- Front plate of a band saw's blade welder. It carries the whole module, and closes a window of 136 x 310 mm in the column.
- Datum: the window's middle; left and up are positive.
- Column: M5 threads at ±76, heights -165, 0 and 165.
- Jaws: bosses 16 x 24 mm pass through at height 42. The fixed one is at 32. The other starts at -4 and moves 5 mm left, where the plate must stop it.
- Transformer: four pillars with M5 studs 3 mm long at ±50, heights -20 and 60. Core and coils, about 6 kg, are centred 95 mm behind.
- Grinder at (0, -95): a 14 mm shaft, M5 screws at ±22 both ways; its guard has M5 screws 56 mm either side.
- 22 mm buttons at (-32, 127) and (38, 127); M8 bushes at (-53, 37) and (-53, -36).
- Three steel posts for the jaw's guide rods stand behind it.
- Protective earth: an M6 stud, welded to its back at (-55, 88).
- Sparks, grit; 400 a year.

Everything in the module is placed from this plate, so its outline and large openings come from one laser cut in 3 mm S235, to which the posts and the earth stud can be welded. The M5 threads are drilled and tapped, and the plate is powder coated after welding. The powder lies 0.06 to 0.1 mm thick: it would clog the threads and the posts' reamed bores, and fill the 0.1 mm round the fixed jaw's boss. So the threads, the posts' bores, the edges of both jaw openings and the earth stud are masked.

At 166 x 346 mm it overlaps the window by 15 mm at the sides and 18 mm above and below, enough for six 5.5 mm screw holes.

The transformer's weight tips the pillars with 6 x 9.81 x 95 = 5.6 N m. Over rows 80 mm apart that is 70 N on the upper pair. Nearly four turns of M5 in 3 mm carry that, so no nuts are needed in front.

The fixed jaw's opening is 16.2 x 24.2 mm and fits its boss closely. The moving jaw's is 21.2 x 25.2 mm: its ends stop the boss after 5 mm, while 0.6 mm above and below keeps it from rubbing.

The buttons and the grinder's shaft get 22.5 mm holes, the two bushes 9 mm.

The model, in OpenSCAD:

```openscad
// Welder plate.

$fn = 96;

CLEAR_5 = 5.5;
CLEAR_8 = 9;
BUTTON_HOLE = 22.5;
WELDER_PLATE = [166, 346];
WELDER_T = 3;

// Positions on the plate are [y, z].
WELDER_HOLES = [for (y = [-76, 76], z = [-165, 0, 165]) [y, z]];
WELD_BUTTON = [-32, 127];
ANNEAL_BUTTON = [38, 127];
WIDTH_SELECTOR = [-53, 37];
GRINDER_SWITCH = [-53, -36];
FIXED_JAW_Y = 32;
MOVING_JAW_Y = -4;
JAW_Z = 35;
JAW_TRAVEL = 5;
JAW_BOSS = [16, 24];
JAW_BOSS_Z = 7;
GRINDER_Z = -95;
GRINDER_EARS = [-56, 56];
GRINDER_HOLES = [for (y = [-22, 22], z = [-22, 22]) [y, z]];
CORE_Z = 20;
CORE_HOLES = [for (y = [-50, 50], z = [-40, 40]) [y, z]];

module holes(d, points) {
    for (p = points)
        translate(p) circle(d = d);
}

// A rectangle with rounded corners, centred on the origin.
module centred(size, radius) {
    offset(r = radius)
        square([size[0] - 2 * radius, size[1] - 2 * radius], center = true);
}

module jaw_boss(y, spare = 0, travel = 0, clear = 0) {
    translate([y + travel / 2, JAW_Z + JAW_BOSS_Z])
        centred([JAW_BOSS[0] + spare + travel, JAW_BOSS[1] + spare + 2 * clear], 3);
}

module plate_profile() {
    difference() {
        centred(WELDER_PLATE, 3);
        holes(CLEAR_5, WELDER_HOLES);
        translate([0, GRINDER_Z]) holes(CLEAR_5, GRINDER_HOLES);
        holes(BUTTON_HOLE, [WELD_BUTTON, ANNEAL_BUTTON, [0, GRINDER_Z]]);
        holes(CLEAR_8, [WIDTH_SELECTOR, GRINDER_SWITCH]);
        translate([0, CORE_Z]) holes(5, CORE_HOLES);
        holes(5, [for (y = GRINDER_EARS) [y, GRINDER_Z]]);
        jaw_boss(FIXED_JAW_Y, 0.2);
        jaw_boss(MOVING_JAW_Y, 0.2, JAW_TRAVEL, 0.5);
    }
}

// The profile stands upright, with its front face at x = -WELDER_T.
translate([-WELDER_T, 0, 0])
    rotate([90, 0, 90])
        linear_extrude(height = WELDER_T)
            plate_profile();
```
